- End plate for the square head of a torch-cleaning mast. The lower one joins the head to its post, the upper one closes the top. 80 a year.
- Head: steel tube, 101.6 mm square with a 7.9 mm wall, 355 mm long.
- Post: steel tube, 63.5 mm square with a 3.2 mm wall, centred under the head.
- Two pneumatic units, 5.2 and 3.9 kg, bolt flat on opposite sides of the head and begin 8 mm from its ends. Nothing may stand out in front of those sides.
- Both tubes are closed by welding all round, then coated.

The units need flat sides, so neither the plate nor its weld may project. A plate that matched the head at 101.6 mm square would leave the weld no corner. The bead would stand out in front of the sides, and grinding it flat would take away much of its throat. So the plate is 92 mm square. It lies 4.8 mm inside the head's sides, still covers 3.1 mm of the 7.9 mm wall, and leaves room for a 4 mm fillet all round on the head's end.

The lower plate has to bridge from the small post to the larger tube, a step of 19 mm on each side. At 9.53 mm thick it does that without flexing, under a head and units of some 17 kg. The upper plate needs less, but using the same piece saves a second drawing.

Air sealed inside would expand during welding and blow through the last of the bead. A 12 mm hole in the middle vents it: the post breathes into the head, and the head through the top.

The plate is laser-cut from S235 with 8 mm corner radii, and tumbled before welding.

The part in CadQuery (millimetres):

```python
"""Head plate."""

import cadquery as cq

HEAD_PLATE_W = 92  # leaves a ledge on the head's end for the weld
FRAME_R = 8
CLEANER_T = 9.53

result = (
    cq.Workplane("XY")
    .rect(HEAD_PLATE_W, HEAD_PLATE_W)
    .extrude(CLEANER_T)
    .edges("|Z")
    .fillet(FRAME_R)
    .faces(">Z")
    .workplane(origin=(0, 0, 0))
    .hole(2 * 6)  # vent
)
```
